- Closes the underside of a robot's upper arm round the elbow, where the forearm's hub comes out.
- Datum: elbow axis; x points toward the shoulder, z up.
- The arm has a recess 3.04 mm deep for it, of 50.5 mm radius round the axis, running on along the arm's straight flanks, which each spread 2.3° toward the shoulder.
- A second, longer lid begins at x 51.4. That one must come off while the forearm stays on.
- Threads in the arm: M3 at x 44, y ±47.3.
- The hub is 64 mm across and turns ±164°. The forearm sweeps 2 mm below the arm up to radius 50.5, and 6 mm below it farther out.
- A position switch, 28 × 8 × 3 mm with one M3 screw, sits on the inside. Its screw is 57 mm from the axis, 40° off the line to the shoulder on the +y side, and it reads a magnet at radius 35.
- No load but its own weight and the switch.
- Indoors; 300 a year.

A flat cover in a 3.04 mm recess calls for sheet of that thickness, so it ends flush. I laser-cut it from 5052, then countersink and tap it, tumble the edges and anodise it.

The hub passes through a 66 mm hole, 1 mm clear all round. The ring is closed, so this lid stays captive once the forearm hangs below. That is acceptable because the straight edge at x 50.65 leaves the longer lid free to come off alone.

Both M3 screws are countersunk, so the underside stays flush above the sweeping forearm. They sit at the shoulder side only. The round end has no screw: the sheet's own stiffness holds it up in the recess, as it carries only its own weight there.

The sheet is thick enough for six turns of M3, so the switch screws straight into it without a nut or bracket. The outline stays 0.35 mm inside the recess.

The part in CadQuery (millimetres):

```python
"""Elbow lid, in the arm's frame: origin on the shoulder axis, elbow axis at x 325, z up from the underside. x and y run opposite to the brief's."""

import math
import cadquery as cq

ARM_L = 325
CLEAR = {3: 3.4, 4: 4.5, 5: 5.5, 6: 6.6, 8: 9}
LID_T = 3.04
LID_GAP = 0.35
SHOULDER_R = 65
ELBOW_R = 52
ARM_RIM = 1.5
ARM_LOBE = 6.5
ELBOW_HUB = 32
LID_SPLIT = 274  # the long lid comes off, and the elbow drive comes out, with the forearm in place
SWITCH_REACH = 22
ELBOW_MAGNET = (35, 220, -175)


def polar(r, angle, about=(0, 0)):
    return (about[0] + r * math.cos(math.radians(angle)), about[1] + r * math.sin(math.radians(angle)))


def on_wall(r0, r1, length, u, side, inward=0):
    """A point at station u of a tapered link's flank, so far in from it."""
    a = math.asin((r0 - r1) / length)
    return (u, side * ((r0 - inward) / math.cos(a) - u * math.tan(a)))


ELBOW_LID_SCREWS = [on_wall(SHOULDER_R, ELBOW_R, ARM_L, 281, side, ARM_LOBE) for side in (1, -1)]
ELBOW_POST = polar(ELBOW_MAGNET[0] + SWITCH_REACH, ELBOW_MAGNET[1], (ARM_L, 0))


def arm_lid_outline(split):
    """The arm's round elbow end and its tangent flanks, cut off square at the split."""
    inset = ARM_RIM + LID_GAP
    r0, r1 = SHOULDER_R - inset, ELBOW_R - inset
    a = math.degrees(math.asin((r0 - r1) / ARM_L))
    return (
        cq.Workplane("XY")
        .moveTo(*on_wall(r0, r1, ARM_L, split, -1))
        .lineTo(*polar(r1, a - 90, (ARM_L, 0)))
        .threePointArc((ARM_L + r1, 0), polar(r1, 90 - a, (ARM_L, 0)))
        .lineTo(*on_wall(r0, r1, ARM_L, split, 1))
        .close()
    )


lid = arm_lid_outline(LID_SPLIT + LID_GAP).extrude(LID_T).edges("|Z").edges("<X").fillet(1)

lid = (
    lid.faces(">Z").workplane(origin=(0, 0, 0))
    .pushPoints([(ARM_L, 0)]).hole(2 * ELBOW_HUB + 2)
    .pushPoints([ELBOW_POST]).hole(3)
)

# countersunk from the underside
lid = (
    lid.copyWorkplane(cq.Workplane("XY").workplane(invert=True))
    .pushPoints([(x, -y) for x, y in ELBOW_LID_SCREWS])
    .cskHole(CLEAR[3], 2 * 1.12 * 3, 90)  # ISO 10642
)

result = lid
```
